Between a gearmotor's steel shaft and an acetal pinion we need a piece that passes the torque without crushing the plastic: 1.4 N m in normal running, 2.7 N m when the track jams, in either direction.

The shaft is 8 mm in diameter, with two flats 6 mm apart over its last 13 mm and a 0.5 mm chamfer at the end. Its end is the datum. The pinion's neck surrounds those 13 mm and measures 16.1 mm outside at its thinnest. It can be moulded to any inner shape, but fits closely only over the 7.5 mm next to the datum, because of draft. A screw in the shaft's end holds the pinion on axially.

The joint runs wet in chlorinated pool water. Each robot has two, which makes 40,000 a year.

The shaft's flats are the bottleneck. Over 12 mm of full flat, 2.7 N m presses at about 48 MPa at their edges. Steel bears that for years; acetal would creep. So steel goes on the flats, and a larger shape goes into the plastic.

I choose a hexagon 11.2 mm across flats and 12.5 mm long. Even if only the 7.5 mm land carries, the acetal sees about 17 MPa in a jam. The hexagon's corners leave 1.6 mm of plastic in the neck.

The section is the same from end to end, so at 40,000 a year it is pressed from stainless powder and sintered, with no machining. The hole is 8.04 mm round and 6.12 mm across its flats. Steel doesn't give, so it needs that clearance to slide on. The thinnest wall, beside the round of the hole, is 1.6 mm.

The model, in CadQuery:

```python
"""Drive hub. Takes the torque from the shaft's flats (48 MPa at peak) and spreads it over a hexagon in the pinion (17 MPa if only the 7.5 mm land carries).
z counts from the end nearer the motor; the shaft's end, the datum, is at z = 12.5."""

import math
import cadquery as cq

DRIVE_HEX = 11.2
DRIVE_HUB_L = 12.5
DRIVE_HUB_FLATS = 6.12
SHAFT_D = 8


def flatted(length, flats):
    """The hole for a motor's 8 mm shaft with its two flats. Steel doesn't give, and takes a width of its own across them."""
    play = 0.04
    between_flats = cq.Workplane("XY").box(flats, 2 * SHAFT_D, length, centered=(True, True, False))
    return cq.Workplane("XY").circle((SHAFT_D + play) / 2).extrude(length).intersect(between_flats)


hub = (
    cq.Workplane("XY")
    .polygon(6, 2 * DRIVE_HEX / math.sqrt(3))
    .extrude(DRIVE_HUB_L)
    .cut(flatted(DRIVE_HUB_L, DRIVE_HUB_FLATS))
)

result = hub
```
